Each side of a spraying drone needs one landing gear that also supports the tank. The datum is the underside of the frame on the machine's centreline, midway between the front and rear saddles. Two saddles under the side beam hold a 26 mm round on an axis 18 mm below the datum, 210 mm out, at 115 mm fore and aft. Two more under the tank's wing hold it 300 mm below, 270 mm out, at 70 mm fore and aft. Every saddle is 60 mm long and has two upright M6 bolts 40 mm apart. The lowest fitting, a strainer under the tank, reaches 373 mm below the datum and must stay well off the ground. A hard landing with a full tank puts 1 kN on each side. Mud, fertiliser and pesticide attack it. 800 a year.

One continuous tube can pass through all four saddles and reach the ground twice, so there are no welds to crack. It starts under the beam, drops to a skid, climbs to an arch under the tank, and mirrors that on the other half, a W seen from the side. Each skid thus stands between two legs, and the arch takes the tank's load straight from its saddles.

I use 6061 tube, 26 x 2 mm, bent soft to a 55 mm radius over a mandrel, then solution treated, quenched, trued and aged to T6; ageing alone would leave it soft. Bolt holes of 6.6 mm are drilled after that, in a jig, so that they line up with the saddles. Powder coat comes last. The skids touch ground 474 mm below the frame, which leaves 101 mm under the strainer. They stand 300 mm out for a wide stance. A 4 mm hole under each skid drains water. The 1 kN landing still needs a drop test.

The part in FreeCAD (millimetres):

```python
"""Landing loop. The origin is on the ground, 474 mm straight below the brief's datum; z points up and y along the machine."""

import math
import FreeCAD as App
import Part
from FreeCAD import Vector

ARM_Z = 512  # height of the arm axes
MID_Y = 20  # middle of tank, handles and landing loops in the whole machine; the loop itself is drawn about y = 0
SIDES = (1, -1)
BEAM_H = 72
PLATE_T = 2
KEEL_Z = ARM_Z - BEAM_H / 2 - PLATE_T
SIDE_X = 210
POST_Y, BOLT_PITCH = 115, 40  # handle posts and leg saddles share their bolts
BOLTS_Y = [MID_Y + s * POST_Y + t * BOLT_PITCH / 2 for s in (-1, 1) for t in (-1, 1)]
LEG_D, LEG_WALL, LEG_BEND = 26, 2, 55
SADDLE_H = 18
WING_Z = 195
BOSS_T = 3
ARCH_X, ARCH_SADDLE_Y = 270, 70
LEG_Z, ARCH_Z = KEEL_Z - SADDLE_H, WING_Z - BOSS_T - SADDLE_H
LOOP_HALF = [(SIDE_X, 80, LEG_Z), (SIDE_X, 240, LEG_Z), (272, 468, 165), (300, 425, LEG_D / 2), (300, 250, LEG_D / 2), (ARCH_X, 146, ARCH_Z)]
LOOP = [(x, -y, z) for x, y, z in LOOP_HALF] + LOOP_HALF[::-1]
CLEAR = {3: 3.4, 4: 4.5, 5: 5.5, 6: 6.6}


def fillet_polyline(points, radius):
    """Wire through the points, with an arc of the given radius at each inner corner."""
    points = [Vector(*p) for p in points]
    edges = []
    start = points[0]
    for before, corner, after in zip(points, points[1:], points[2:]):
        u = (before - corner).normalize()
        v = (after - corner).normalize()
        half = u.getAngle(v) / 2
        setback = radius / math.tan(half)
        arc_start = corner + u * setback
        arc_mid = corner + (u + v).normalize() * (radius / math.sin(half) - radius)
        arc_end = corner + v * setback
        edges.append(Part.LineSegment(start, arc_start).toShape())
        edges.append(Part.Arc(arc_start, arc_mid, arc_end).toShape())
        start = arc_end
    edges.append(Part.LineSegment(start, points[-1]).toShape())
    return Part.Wire(edges)


def sweep_circle(path, radius):
    """Solid round bar along the path, which starts at LOOP[0] towards -y."""
    profile = Part.Wire([Part.Circle(Vector(*LOOP[0]), Vector(0, -1, 0), radius).toShape()])
    return path.makePipeShell([profile], True, False)


def drill(shape, bores):
    """Cuts upright holes, each given as (bottom point, diameter, depth), into the shape."""
    return shape.cut([Part.makeCylinder(d / 2, depth, Vector(*at)) for at, d, depth in bores])


LOOP_HOLES = [*(((SIDE_X, y - MID_Y, LEG_Z - LEG_D / 2), CLEAR[6], LEG_D) for y in BOLTS_Y),
              *(((ARCH_X, s * ARCH_SADDLE_Y + t * BOLT_PITCH / 2, ARCH_Z - LEG_D / 2), CLEAR[6], LEG_D) for s in SIDES for t in SIDES),
              *(((LOOP_HALF[3][0], s * (LOOP_HALF[3][1] + LOOP_HALF[4][1]) / 2, 0), 4, LEG_WALL + 2) for s in SIDES)]  # the last two are drains

path = fillet_polyline(LOOP, LEG_BEND)
loop = sweep_circle(path, LEG_D / 2).cut(sweep_circle(path, LEG_D / 2 - LEG_WALL))
loop = drill(loop, LOOP_HOLES)

result = loop
Part.show(result)
```
